Our robot needs one holder for hobby servos, used twelve times, so 1,200 a year. Sizes are in mm from the middle of the servo's ears, at their underside: x along the case, z toward the output.

The case is 40.4 x 20 and reaches 26.7 below the ears. Ear holes are at x ±24.75, y ±5. The output axis is at x 10.1 or -10.1, as the servo may go in either way round.

Neighbours bolt on with M2 screws against a face at y -14. About that face's centre, at z -16, they use x ±16.6 with z ±8.3, x 0 with z ±8.3, x ±8.3 with z 0, and x ±6 with z ±8.3. A cable tie must pass at that face's lower edge, round the edge of a neighbour 25 wide.

Opposite the output, a bearing's inner ring is clamped at z -33.5 by an M3 screw. The cheek that carries it sweeps past at z -35. Stall torque is 2.6 N m.

The servo has to go in and out without stripping the limb, so the holder is a U with one side open. Two tabs take the ears, the base takes the neighbours, and a back wall carries the second pivot. At 1,200 a year, 1.5 mm 5052 aluminium, laser-cut and folded, needs no special tool.

The tabs stand 41 mm apart, which gives the case 0.3 mm at each end. At stall each ear carries 2.6 ÷ 0.0495 = 53 N along its tab. Over (8.5 - 3.4) × 1.5 mm² that is 7 MPa. The bend turns this force square to the base, which bends more than the tab stretches: with the nearest row of screws 7 mm away, and only the tab's own width counted, 53 × 7 ÷ (8.5 × 1.5² ÷ 6) = 116 MPa. 5052-H32 yields at 160 MPa or more, so it holds at stall.

The back wall's outside is at z -32, so a 3 mm post stands 1.5 mm clear of the sweeping cheek. Two holes, drilled to 4.2 mm for a clinched post, serve both ways round. The wall clears the servo's floor by 3.8 mm, enough for a lead to lie there.

The base carries every neighbour's holes, plus three of 8 mm. A 9 mm wide window through the rear bend lets the tie pass. The back wall is 46 mm long, against 58 mm across the tabs.

CAD program (build123d, mm):

```python
"""Servo cradle. Holds a servo by its ears on two tabs, either way round; the back wall takes the pivot post of a joint that has one."""

from build123d import *

SHEET = 1.5
BEND_R = 1.5
BEND_ZONE = SHEET + BEND_R
RELIEF = 1.5
BIG_HOLE = 8
GRID = 8.3  # four small holes on a circle of 16.6
M2_HOLE, M3_HOLE = 2.4, 3.4
CLINCH_HOLE = 4.2  # drilled, for self-clinching M3 nuts and standoffs
BRACKET_W = 25
SERVO_MID = 10.1  # from the axis to the case's middle, and to its short end
EAR_PITCH, EAR_ACROSS = 49.5, 10
WINDOW_L = 41
CRADLE_L, CRADLE_BACK_L, CRADLE_DEPTH = 58, 46, 32
CRADLE_MID = CRADLE_DEPTH / 2
SEAT = 14  # from the servo's axis to the outside of the cradle's base
WALL_TOP = 10
TIE_WINDOW_W, TIE_WINDOW_H = 9, 7  # through the bend between base and back wall, for a cable tie
CRADLE_SHIFT = 6  # from one cradle's middle to the other's, where two are bolted base to base
Z = Vector(0, 0, 1)
THROUGH = 200


def sheet_section(*corners):
    """Section of folded sheet: one face runs through the corners, and the metal lies to its left."""
    points = [Vector(*c) for c in corners]
    lefts = [Z.cross(b - a).normalized() for a, b in zip(points, points[1:])]
    sides = list(zip([lefts[0], *lefts], [*lefts, lefts[-1]]))
    others = [p + (m + n) * (SHEET / (1 + m.dot(n))) for p, (m, n) in zip(points, sides)]
    with BuildSketch(mode=Mode.PRIVATE) as section:
        Polygon(*points, *others[::-1], align=None)
        for p, q, (m, n) in list(zip(points, others, sides))[1:-1]:
            outer, inner = (p, q) if m.cross(n).Z > 0 else (q, p)
            fillet(section.vertices().sort_by_distance(outer)[0], BEND_R + SHEET)
            fillet(section.vertices().sort_by_distance(inner)[0], BEND_R)
    return section.sketch


def both_sides(half):
    """An outline that is symmetric about x = 0, from its right half."""
    return [*half, *[(-x, y) for x, y in half[::-1]]]


def cross_holes(x=0, y=0):
    return [(x + GRID, y), (x, y + GRID), (x - GRID, y), (x, y - GRID)]


def hole_pattern(*centres, within=THROUGH, big=BIG_HOLE):
    """The set's pattern about each centre: a big hole with four small ones, as far as they lie within x = +-within."""
    small = {(round(x, 3), round(y, 3)) for c in centres for x, y in cross_holes(*c) if abs(x) < within}
    with BuildSketch(mode=Mode.PRIVATE) as pattern:
        with Locations(*centres):
            Circle(big / 2)
        with Locations(*sorted(small)):
            Circle(M2_HOLE / 2)
    return pattern.sketch


notch = BEND_ZONE + 1
with BuildPart() as cradle:
    extrude(Plane.YZ * sheet_section((WALL_TOP, 0), (-SEAT, 0), (-SEAT, -CRADLE_DEPTH), (WALL_TOP, -CRADLE_DEPTH)), CRADLE_L / 2, both=True)
    with BuildSketch(Plane.XZ):
        Polygon(*both_sides([(CRADLE_BACK_L / 2, -CRADLE_DEPTH - 1), (CRADLE_BACK_L / 2, -12), (CRADLE_L / 2, -7), (CRADLE_L / 2, 1)]), align=None)
        Rectangle(WINDOW_L, 2 * notch, mode=Mode.SUBTRACT)
        with Locations(*[(s * (WINDOW_L - RELIEF) / 2, -notch) for s in (1, -1)]):
            Circle(RELIEF / 2, mode=Mode.SUBTRACT)
    extrude(amount=THROUGH, both=True, mode=Mode.INTERSECT)
    with Locations((0, SHEET / 2 - SEAT, -notch / 2)):
        Box(WINDOW_L - 2 * RELIEF, SHEET, notch)  # tongue between the tabs
    fillet(cradle.edges().filter_by(Axis.Z).group_by(Axis.Y)[-1], 2)
    with BuildSketch(Plane.XZ):
        with Locations((0, -CRADLE_MID)):
            add(hole_pattern((-2 * GRID, 0), (0, 0), (2 * GRID, 0), within=2.5 * GRID))
            with GridLocations(2 * CRADLE_SHIFT, 2 * GRID, 2, 2):
                Circle(M2_HOLE / 2)
    extrude(amount=SEAT, mode=Mode.SUBTRACT)
    with GridLocations(EAR_PITCH, EAR_ACROSS, 2, 2):
        Hole(M3_HOLE / 2, SHEET)
    with Locations((SERVO_MID, 0, SHEET - CRADLE_DEPTH), (-SERVO_MID, 0, SHEET - CRADLE_DEPTH)):
        Hole(CLINCH_HOLE / 2, SHEET)
    with BuildSketch(Plane.XY.offset(-CRADLE_MID - BRACKET_W / 2)):  # the tie's window ends at the edge of the neighbour 25 wide
        with Locations((0, -SEAT)):
            RectangleRounded(TIE_WINDOW_W, 2 * TIE_WINDOW_H, 1.5)
    extrude(amount=-CRADLE_MID, mode=Mode.SUBTRACT)

result = cradle.part
```
